- Job: stands a robot joint on a bench, holding it by its output flange. The joint's axis is level, 60 mm over the bench.
- Datum: the axis, and the flange's front face.
- Flange: 86 mm across and 6 mm thick, with a 64 h7 spigot 2 mm high on its front. Twelve M4 screws pass through on a 77 mm circle, every 30 degrees from straight down. A 3 mm dowel stands 2 mm proud on that circle, 45 degrees from straight down, to the left as seen from the front.
- Behind the flange, a 110 mm ring turns from 13 mm behind the datum face.
- Bench: four M8 screws of class 10.9, 24 kN each, at ±9 and ±27 mm from the centre, and two 5 mm dowels at ±18 mm, all in the plane of the datum face.
- Load: 133 N m continuous and 217 N m peak, about the axis and also tipping it forward or back or, with the joint turned 90 degrees, twisting it about the vertical.
- Indoors, knocked about by hirers. 300 a year.

The tipping torque decides this part. M8 threads need a thick sole, and 12 mm leaves 2 mm beside each thread. The flange sinks 6 mm into that thickness, which centres the bench screws on its face and leaves a 6 mm web. At peak the web sees 217,000 x 6 / (68 x 6²) = 532 MPa, more than strong aluminium bears, so it is 450 HB wear steel, yielding near 1,100. Twisted about the vertical, the web sees 217,000 / (0.315 x 68 x 6²) = 281 MPa of shear, and that steel bears some 635.

The blank is cut by laser from plate. The recess and all edges are then milled, so no laser-cut edge carries load. The recess is 87 mm across with a 1 mm root radius, which begins where the flange's chamfered face ends. Blends of 25 mm lead the 89 mm ring into the 68 mm foot.

A 64 mm hole centres the flange. The dowel only sets the angle, so it gets a radial slot. The M4 heads sit 2 mm deep, with 4 mm of steel under them. Red paint keeps off rust. The recess, the sole, the head seats and every hole are masked from it and oiled, as paint would spoil the fits and creep under the screws. Before assembly the recess and the sole are wiped clean of oil with solvent, as both grip by friction.

The part in FreeCAD (millimetres):

```python
"""Foot bracket.

The joint's axis is z, with z = 0 at the flange's front face and +z toward its back. +x points down to the bench.
"""

import math
import FreeCAD as App
import Part
from FreeCAD import Vector

SLIP = 0.02
LEAD_IN = 0.5
PITCH = {2: 0.4, 2.5: 0.45, 3: 0.5, 4: 0.7, 5: 0.8, 8: 1.25}
CLEAR = {2: 2.4, 2.5: 2.7, 3: 3.4, 4: 4.5, 5: 5.5}
DRILL_PAST, DRILL_POINT = 3, 140  # pitches of drilled hole under a blind thread; point angle
DOWEL_D = 3
DOWEL_LENGTH = 8
DOWEL_SLOT = (DOWEL_D + 1.5, DOWEL_D + SLIP)
ROLL_HEIGHT = 60
OUTPUT_D = 86
FLANGE_T = 6
PILOT_D = 64
LOAD_PCD, LOAD_COUNT = 77, 12
FLANGE_DOWEL_ANGLE, FLANGE_DOWEL_H = 45, DOWEL_LENGTH - FLANGE_T  # it clocks the bracket, so that the joint's zero outlasts a refit
BRACKET_D, BRACKET_T, BLEND_R = 89, 6, 25
HEAD_SEAT_D, HEAD_SEAT_DEPTH = 7.5, 2
FOOT_W, FOOT_RECESS_R = 68, 1
FOOT_RECESS_D = OUTPUT_D + 2 * (FOOT_RECESS_R - LEAD_IN)  # the tipping torque bends the foot at its rounded root, which begins where the flange's face ends
FOOT_SCREWS, FOOT_THREAD = (-27, -9, 9, 27), 10  # M8 10.9 from the bench: at 24 kN each they keep the sole shut to 230 N m
FOOT_DOWELS, FOOT_DOWEL = (-18, 18), (5, 8)  # H7, for the bench's dowels
FLANGE_SLOT_DEPTH = FLANGE_DOWEL_H + LEAD_IN


def polar(radius, angle):
    return radius * math.cos(math.radians(angle)), radius * math.sin(math.radians(angle))


def spots(radius, count):
    """Points on a circle, at so many even steps."""
    return [polar(radius, a) for a in range(0, 360, 360 // count)]


def tapped_hole(thread, depth, top, direction):
    """A blind tapped hole, from its top along the direction."""
    core, floor = (thread - PITCH[thread]) / 2, depth + DRILL_PAST * PITCH[thread]
    point = core / math.tan(math.radians(DRILL_POINT / 2))
    return Part.makeCylinder(thread / 2, depth, top, direction).multiFuse([
        Part.makeCylinder(core, floor, top, direction),
        Part.makeCone(core, 0, point, top + direction * floor, direction),
    ])


def dowel_slot(radius, angle):
    length, width = DOWEL_SLOT
    x, r = (length - width) / 2, width / 2
    outline = Part.Wire([
        Part.makeLine(Vector(-x, -r, 0), Vector(x, -r, 0)),
        Part.Arc(Vector(x, -r, 0), Vector(x + r, 0, 0), Vector(x, r, 0)).toShape(),
        Part.makeLine(Vector(x, r, 0), Vector(-x, r, 0)),
        Part.Arc(Vector(-x, r, 0), Vector(-x - r, 0, 0), Vector(-x, -r, 0)).toShape(),
    ])
    outline.Placement = App.Placement(Vector(*polar(radius, angle), 0), App.Rotation(Vector(0, 0, 1), angle))
    return Part.Face(outline)


def foot_outline(z):
    r, side = BRACKET_D / 2, FOOT_W / 2
    # centre of the blend between the round and the foot's side
    cy = side + BLEND_R
    cx = math.sqrt((r + BLEND_R) ** 2 - cy ** 2)
    on_round = (cx * r / (r + BLEND_R), cy * r / (r + BLEND_R))
    dx, dy = polar(BLEND_R, (math.degrees(math.atan2(-cy, -cx)) - 90) / 2)
    middle = (cx + dx, cy + dy)

    def upper(x, y):
        return Vector(x, y, z)

    def lower(x, y):
        return Vector(x, -y, z)

    return Part.Face(Part.Wire([
        Part.makeLine(lower(ROLL_HEIGHT, side), upper(ROLL_HEIGHT, side)),
        Part.makeLine(upper(ROLL_HEIGHT, side), upper(cx, side)),
        Part.Arc(upper(cx, side), upper(*middle), upper(*on_round)).toShape(),
        Part.Arc(upper(*on_round), Vector(-r, 0, z), lower(*on_round)).toShape(),
        Part.Arc(lower(*on_round), lower(*middle), lower(cx, side)).toShape(),
        Part.makeLine(lower(cx, side), lower(ROLL_HEIGHT, side)),
    ]))


LOAD_HOLES = spots(LOAD_PCD / 2, LOAD_COUNT)

recess = Part.makeCylinder(FOOT_RECESS_D / 2, FLANGE_T)
recess = recess.makeFillet(FOOT_RECESS_R, [e for e in recess.Edges if abs(e.CenterOfMass.z) < 1e-3])

foot = foot_outline(-BRACKET_T).extrude(Vector(0, 0, BRACKET_T + FLANGE_T))
foot = foot.cut(recess)
foot = foot.cut(Part.makeCylinder(PILOT_D / 2, BRACKET_T + FLANGE_T, Vector(0, 0, -BRACKET_T)))
sink_r = PILOT_D / 2 + LEAD_IN
foot = foot.cut(Part.makeCone(0, sink_r, sink_r, Vector(0, 0, -sink_r)))
for x, y in LOAD_HOLES:
    face = Vector(x, y, -BRACKET_T)
    foot = foot.cut(Part.makeCylinder(CLEAR[4] / 2, BRACKET_T, face))
    foot = foot.cut(Part.makeCylinder(HEAD_SEAT_D / 2, HEAD_SEAT_DEPTH, face))
foot = foot.cut(dowel_slot(LOAD_PCD / 2, FLANGE_DOWEL_ANGLE).extrude(Vector(0, 0, -FLANGE_SLOT_DEPTH)))
for y in FOOT_SCREWS:
    foot = foot.cut(tapped_hole(8, FOOT_THREAD, Vector(ROLL_HEIGHT, y, 0), Vector(-1, 0, 0)))
for y in FOOT_DOWELS:
    foot = foot.cut(Part.makeCylinder(FOOT_DOWEL[0] / 2, FOOT_DOWEL[1], Vector(ROLL_HEIGHT, y, 0), Vector(-1, 0, 0)))

result = foot.removeSplitter()
Part.show(result)
```
